Two identical studs are wanted per breaker, one on the outside of each plate of its spring mechanism: 6,000 a year. The plates are steel, 3 mm thick, and will be bored to suit.

Distances from the plate's outer face:
- 3.6 to 7.9 mm: a plastic indicator flag, bore 8.15 mm, turns freely on either stud.
- 8 to 11 mm, right side: the pawl that holds the charged mechanism, bore 8 mm.
- 8 to 11 mm, left side: a slide with a slot 9 mm wide passes the stud and should not touch it.
- 21.5 mm, right side: the charging lever sweeps across.

Flag and pawl must stay in place. The pawl catches a pin that circles at 15 mm radius. The motor's peak of 25 N·m and about 12 N·m from the springs press on it, so the stud takes 37 / 0.015 = 2.5 kN, with a blow at each of 12,000 charges. Greased, indoors.

The pawl's load sizes this stud; the flags hardly load it. All its features are round and on one axis, so it is turned from free-cutting bar and zinc plated.

- **Journal, 7.94 mm:** 0.06 mm of play in the pawl. The load acts 6 mm from the flange: 2,500 × 6 / (π × 7.94³ / 32) = 305 MPa. That is high for this steel, so the life test must prove it against the blows.
- **Pressed end, 12.03 mm in a 12 mm hole:** at the plate's face the lever is 9.5 mm, which gives 140 MPa. An 8 mm end would see over 470 MPa.
- **Flange, 20 mm wide and 3.5 mm thick:** it ends the pressing-in, supports the stud against tilting in a thin plate and sets the flag's place with 0.1 mm of play.
- **Groove, 6 mm in diameter, 11.1 mm out:** a retaining clip there holds flag and pawl. It lies beyond the pawl, where no bending reaches it.

The stud ends 13 mm out, well short of the charging lever.

The part in CadQuery (millimetres):

```python
"""Flag stud. z runs outward from the middle between the two plates; the plate's outer face is at z = 17."""

import cadquery as cq

PLATE = 3  # steel plates
RUN = 0.06  # off the shaft of a running fit
TIGHT = 0.03  # onto the shaft of a press fit
E_CLIP = {5: (11, 0.7), 6: (12, 0.7), 8: (16, 1), 9: (18.5, 1.1)}  # DIN 6799 by groove: outside, thickness
FRAME_X = 14  # inner faces of the two mechanism plates
FRAME_OUT = FRAME_X + PLATE
FLAG_ARM_X = 20.6
OUTER_LAYER_X = 25
RATCHET_X = 30.2
JOURNAL_D = 8
HOLDING_SEAT, HOLDING_FLANGE = 12, 20  # of the studs that take a blow

STUD_CLIP = OUTER_LAYER_X + PLATE + 0.1
seat = HOLDING_SEAT
flange = HOLDING_FLANGE
shoulder = FLAG_ARM_X
edge = 0.3

stud = (
    cq.Workplane("XY", origin=(0, 0, FRAME_X))
    .circle((seat + TIGHT) / 2)
    .extrude(FRAME_OUT - FRAME_X)
    .faces(">Z")
    .workplane()
    .circle(flange / 2)
    .extrude(shoulder - 0.1 - FRAME_OUT)
    .faces(">Z")
    .workplane()
    .circle((JOURNAL_D - RUN) / 2)
    .extrude(RATCHET_X - 0.2 - (shoulder - 0.1))
    .faces("<Z or >Z")
    .edges()
    .chamfer(edge)
)

groove = 6
outside, t = E_CLIP[groove]
clip_groove = (
    cq.Workplane("XY", origin=(0, 0, STUD_CLIP - 0.025))
    .circle(outside / 2)
    .circle(groove / 2)
    .extrude(t + 0.05)
)

result = stud.cut(clip_groove)
```
